A cabinet door on our reel carrier shuts flush with the steel post beside it, and needs something to shut against. The post's plate is 8 mm thick and the door 4 mm; their outer faces must line up. The door's free edge ends 4 mm short of the plate's edge, which is straight from 420 to 1,200 mm above the floor. The latch is centred at 587, so the stop belongs near it but above 630.

Expect the door to be slammed, and someone to lean on it with 300 N. Cables run behind the post, so nothing may stand inward of the plate's inner face. There is a door on each side, so 50 a year, painted with the frame.

The door's inner face lies 4 mm behind the post's outer face, and the post's own inner face lies 4 mm behind that. A 4 mm tab on the plate's edge, flush with its inside, therefore sets the door flush outside and takes no room from the cables.

It is S355, cut by laser and welded to the post before painting. A separate tab can be put right against a door in place.

The tab stands 20 mm out from the edge. After the 4 mm gap, 16 mm of it lies behind the door. It is 60 mm high, which gives a good length of weld: 300 N at the middle of the overlap, 12 mm out, bends it to only about 23 MPa.

The two free corners are rounded by 6 mm, since hands reach past them. The shape is symmetrical, so one piece fits both sides.

CAD program (CadQuery, mm):

```python
"""Door stop, drawn flat: x = 0 is the edge of the post's plate, y points up, and y = 0 is 690 mm above the floor."""

import cadquery as cq

POST_T = 8
DOOR_T = 4
DOOR_STOP_SIZE = (20, 60)

w, h = DOOR_STOP_SIZE
result = (
    cq.Workplane("XY")
    .box(w, h, POST_T - DOOR_T, centered=(True, True, False))
    .translate((-w / 2, 0, 0))
    .edges("|Z and <X")
    .fillet(6)
)
```
